- Seals the joint between a gas igniter's block and the boss that carries it on a burner pipe. The pipe's wall may reach an estimated 430 °C, and a nozzle hotter still passes through the joint.
- Datum: the nozzle's axis.
- Boss face: round, 45 mm across, bore 20 mm, two M5 threads 17 mm to the left and right.
- Block face: 45 mm wide, from 15 mm below the axis to 25 mm above it, with screw holes at the same places.
- The nozzle's collar, 19.8 mm across, passes through the part into the boss and centres the spark gap.
- The joint must be 1 mm thick, since it sets how far the nozzle reaches.
- The burner is under slight suction, less than 1 kPa. Spark current returns through the screws, so the part need not conduct.
- Renewed whenever an igniter is taken out, with hand tools.
- Two per unit: 200 a year, plus spares.

Rubber or PTFE would not last beside a 430 °C wall, while the pressure to be sealed is tiny. Mica sheet stands the heat, and two M5 screws press it enough. It insulates, which does no harm here because the screws carry the spark's return.

The outline is a slot shape, 45 × 30 mm. It lies wholly inside both the round boss and the block, whose lower edge is only 15 mm from the axis, so nothing sticks out to flake off. It is also symmetrical and can't be fitted the wrong way round.

The 20 mm centre hole matches the boss and clears the nozzle's collar by 0.1 mm all round. That leaves 5 mm of mica above and below the hole. The screw holes are 5.5 mm, with 4.2 mm of material between each and the centre hole.

I cut it by laser from 1 mm sheet. For 200 a year plus spares that needs no punch, and a thin brittle sheet isn't pressed while it is cut.

CAD program (build123d, mm):

```python
"""Igniter gasket."""

from build123d import *

CLEAR = {4: 4.5, 5: 5.5, 6: 6.6, 8: 9}
IGNITER_BORE = 20
IGNITER_SCREW = 17
BLOCK_WIDE = 45
BLOCK_BELOW = 15
MICA = 1
CUT = Mode.SUBTRACT


def holes(places, d):
    """Round holes in the open sketch."""
    with Locations(*places):
        Circle(d / 2, mode=CUT)


with BuildPart() as gasket:
    with BuildSketch():
        SlotOverall(BLOCK_WIDE, 2 * BLOCK_BELOW)
        holes([(0, 0)], IGNITER_BORE)
        holes([(-IGNITER_SCREW, 0), (IGNITER_SCREW, 0)], CLEAR[5])
    extrude(amount=MICA)

result = gasket.part
```
